- Closes a motor pod under 4 m of pool water, guides the drive shaft and holds its gearmotor.
- Datum: the pod's end face, z outward.
- Pod: collar 58.4 across; counterbore 52, 7.2 deep; then bore 48.4. Pilots for 3.5 mm screws 35 from the axis at 0 and 180 degrees.
- Motor plate: steel, 47.4 across, from z = -7.5 to -9.4. Rim notches 6.2 wide at 90, 210 and 330 degrees; 3.2 notches for screws, 21 from the axis, at 30, 150 and 270.
- Shaft: 7.97, with a 14 mm socket up to z = 10.6; pinion from z = 33.6.
- Bearing 16 x 5, close to the pinion; two seals 14 x 4 behind it.
- Peak torque 2.4 N m; water load 83 N inward.
- 40,000 a year.

The bearing belongs near the pinion, so a 20 mm nose runs out to 29.5 and holds it at the end, with both seals behind. Six ribs, about 1.8 thick, brace the nose against side load.

Glass-filled polypropylene is stiff and takes up almost no water, so the seats keep their size. Moulding alone won't hold them: bearing seat (15.93) and seal bore (14) are cored small, then bored in one set-up, true to the spigot.

The spigot leaves a 2 mm radial gap in the counterbore for a 2.5 mm O-ring, squeezed about 20%. Three keys run 9.5 beyond it. They centre the cap in the pod before the ring arrives, then take the plate's torque at about 35 N each.

Plate screws enter blind bosses from the dry side, so none can leak. The flange is 7.5 deep but hollowed to a 2.5 floor, to keep the walls even.

The model, in CadQuery:

```python
"""End cap."""

import cadquery as cq
from math import hypot, radians, tan

DRAFT = 1  # degrees, walls
FINE_DRAFT = 0.6  # degrees, screw holes, screw bosses, ribs and keys
LEAD_ANGLE = 20
COLLAR_R = 29.2
GLAND_R = 26
LUG_AT, LUG_R, LUG_ROOT = 35, 4.7, (26, 10.5)
LUG_HOLE = 3.8
LUG_POCKET = [(27.6, -7.2), (30.8, -5.4), (30.8, 5.4), (27.6, 7.2), (28.6, 2.5), (28.6, -2.5)]
CAP_T, CAP_RIM, CAP_FLOOR, CAP_FLOOR_T = 7.5, 2.8, 4, 2.5
CAP_NOSE_R, CAP_NOSE_H = 10, 29.5
CAP_RIBS, CAP_RIB_T, RIB_ROOT_R, RIB_KNEE, RIB_END = 6, 1.8, 23, (14.5, 15.5), 24
DOME_AT, DOME_D, DOME_TOP = 14, 8.4, 7.3
CAP_PILOT_H = 3.7
CAP_LAND_R = 24
CAP_SPIGOT_H = 7.5
CAP_ROOM_D, CAP_WEB, CAP_THROAT_D, DOME_CORE_D = 15.5, (12, 14.2), 9.5, 4.4
PLATE_KEY_W, PLATE_KEY_H, PLATE_KEY_TIP = 6.05, 9.5, 2.5  # three keys hold the motor plate, and centre the cap in the pod before its O-ring arrives
DRIVE_BEARING = (16, 5, 10.6, 2.2)  # 688
DRIVE_SEAL, SEAL_LEAD_IN, CAP_SEAT_D = (14, 4), 0.9, 15.93  # the seals stand in a bore of 14 H8
PLATE_SCREW_AT = 21
SMALL_PILOT, SMALL_BOSS_D, SMALL_PILOT_DEPTH = 2.3, 6.4, 8.4  # for 2.9 screws
CAP_SHOULDER = CAP_NOSE_H - DRIVE_BEARING[1] - 0.2


def rise(run, angle=DRAFT):
    return run * tan(radians(angle))


def pin(d, z0, z1, draft=FINE_DRAFT):
    """A boss or cored hole of diameter d at z0 that narrows toward z1."""
    height = abs(z1 - z0)
    way = (0, 0, 1 if z1 > z0 else -1)
    return cq.Workplane(obj=cq.Solid.makeCone(d / 2, d / 2 - rise(height, draft), height, (0, 0, z0), way))


def outline(points, plane="XZ"):
    """A polygon on a plane."""
    return cq.Workplane(plane).polyline(points).close()


def around(part, count, start=0, radius=0):
    """Copies of a part, turned about the z axis."""
    return cq.Workplane("XY").polarArray(radius, start, 360, count).eachpoint(lambda loc: part.val().moved(loc))


def lobe(r, root, z):
    """A round ear with straight flanks that run to two points inside its parent."""
    dx, dy = root[0] - LUG_AT, root[1]
    length = hypot(dx, dy)
    along, across = (r / length) ** 2, r / length * (1 - (r / length) ** 2) ** 0.5
    x, y = LUG_AT + dx * along + dy * across, dy * along - dx * across
    return (
        cq.Workplane("XY", origin=(0, 0, z))
        .moveTo(x, -y)
        .threePointArc((LUG_AT + r, 0), (x, y))
        .lineTo(root[0], root[1])
        .lineTo(root[0], -root[1])
        .close()
        .val()
    )


def lugs(z0, z1):
    """The cap's two screw lugs."""
    g = rise(z1 - z0)
    wires = [lobe(LUG_R, LUG_ROOT, z0), lobe(LUG_R - g, (LUG_ROOT[0], LUG_ROOT[1] - g), z1)]
    return around(cq.Workplane(obj=cq.Solid.makeLoft(wires, True)), 2)


def lug_pockets():
    depth = CAP_T - CAP_FLOOR_T
    mouth = cq.Workplane("XY", origin=(0, 0, CAP_T)).polyline(LUG_POCKET).close().val()
    floor = mouth.offset2D(-rise(depth), "intersection")[0].moved(cq.Location((0, 0, -depth)))
    return around(cq.Workplane(obj=cq.Solid.makeLoft([mouth, floor], True)), 2)


def cap_bore():
    """Bearing seat and seal bore from the nose's end inward, each behind a lead-in."""
    seat, seal = CAP_SEAT_D / 2, DRIVE_SEAL[0] / 2
    return [
        (seat + 0.3, CAP_NOSE_H),
        (seat, CAP_NOSE_H - 0.3),
        (seat, CAP_SHOULDER),
        (seal + rise(SEAL_LEAD_IN, LEAD_ANGLE), CAP_SHOULDER),
        (seal, CAP_SHOULDER - SEAL_LEAD_IN),
        (seal, CAP_WEB[1]),
    ]


def plate_key():
    """Runs on from the cap's spigot along -z, and ends in a ramp."""
    foot, inner, outer = -CAP_SPIGOT_H, CAP_LAND_R - CAP_FLOOR_T + 0.05, CAP_LAND_R - 0.04
    tip, half, lean = foot - PLATE_KEY_H, PLATE_KEY_W / 2, rise(PLATE_KEY_H, FINE_DRAFT)
    ring = outline([
        (inner, foot + 1),
        (outer, foot + 1),
        (outer - lean, tip + PLATE_KEY_TIP),
        (inner + 1.3, tip),
        (inner + 2 * lean, tip),
    ]).revolve(360, (0, 0, 0), (0, 1, 0))
    width = outline([(-half, foot + 1), (half, foot + 1), (half - lean, tip), (lean - half, tip)], "YZ").extrude(COLLAR_R)
    return ring.intersect(width)


def cap_rib(rim):
    side = outline([
        (CAP_NOSE_R - 1, CAP_FLOOR),
        (rim + 1, CAP_FLOOR),
        (rim + 1, CAP_T - 0.4),
        (RIB_ROOT_R, CAP_T - 0.4),
        RIB_KNEE,
        (RIB_KNEE[0] - 0.15, RIB_END),
        (CAP_NOSE_R - 1, RIB_END),
    ]).extrude(CAP_RIB_T, both=True)
    root = CAP_RIB_T / 2 + 0.1
    tip = root - rise(RIB_END - CAP_FLOOR, FINE_DRAFT)
    width = outline([(-root, CAP_FLOOR), (root, CAP_FLOOR), (tip, RIB_END), (-tip, RIB_END)], "YZ").extrude(COLLAR_R)
    return side.intersect(width)


def make_end_cap():
    under, foot, rim = CAP_FLOOR - CAP_FLOOR_T, -CAP_SPIGOT_H, COLLAR_R - CAP_RIM
    pilot, inside = GLAND_R - 0.15, CAP_LAND_R - CAP_FLOOR_T

    cap = outline([
        (0, under),
        (inside - 0.15, under),
        (inside, foot),
        (CAP_LAND_R - 0.4, foot),
        (CAP_LAND_R - 0.03, foot + 0.4),
        (CAP_LAND_R + 0.02, -CAP_PILOT_H),
        (pilot, -CAP_PILOT_H),
        (pilot, 0),
        (COLLAR_R, 0),
        (COLLAR_R - rise(CAP_T), CAP_T),
        (0, CAP_T),
    ]).revolve(360, (0, 0, 0), (0, 1, 0))
    cap = cap.union(lugs(0, CAP_T)).cut(pin(2 * rim, CAP_T, CAP_FLOOR, 2))

    nose = (
        outline([
            (0, CAP_FLOOR),
            (CAP_NOSE_R + rise(CAP_NOSE_H - CAP_FLOOR), CAP_FLOOR),
            (CAP_NOSE_R, CAP_NOSE_H),
            (0, CAP_NOSE_H),
        ])
        .revolve(360, (0, 0, 0), (0, 1, 0))
        .faces(">Z").edges().fillet(0.6)
    )
    cap = cap.union(nose).union(around(cap_rib(rim), CAP_RIBS, 30))

    dome = pin(DOME_D, CAP_FLOOR, DOME_TOP, 3).faces(">Z").edges().fillet(1)
    dome_core = pin(DOME_CORE_D, under, DOME_TOP - CAP_FLOOR_T, 3)
    cap = cap.union(around(dome, CAP_RIBS, radius=DOME_AT)).cut(around(dome_core, CAP_RIBS, radius=DOME_AT))

    boss = pin(SMALL_BOSS_D - 0.6, under, foot)
    boss_hole = pin(SMALL_PILOT + 0.1, foot, foot + SMALL_PILOT_DEPTH - 0.2)
    cap = cap.union(around(boss, 3, 30, PLATE_SCREW_AT)).cut(around(boss_hole, 3, 30, PLATE_SCREW_AT))
    cap = cap.union(around(plate_key(), 3, 90))

    room, throat = CAP_ROOM_D / 2, CAP_THROAT_D / 2
    cavity = outline([
        (0, under),
        (room + 0.6, under),
        (room + rise(CAP_WEB[0] - under), under + 0.4),
        (room, CAP_WEB[0]),
        (throat, CAP_WEB[0]),
        (throat, CAP_WEB[1]),
        *cap_bore()[::-1],
        (0, CAP_NOSE_H),
    ]).revolve(360, (0, 0, 0), (0, 1, 0))
    cap = cap.cut(cavity)

    cap = cap.cut(around(pin(LUG_HOLE + 0.15, CAP_T, 0), 2, radius=LUG_AT))
    return cap.cut(lug_pockets())


result = make_end_cap()
```
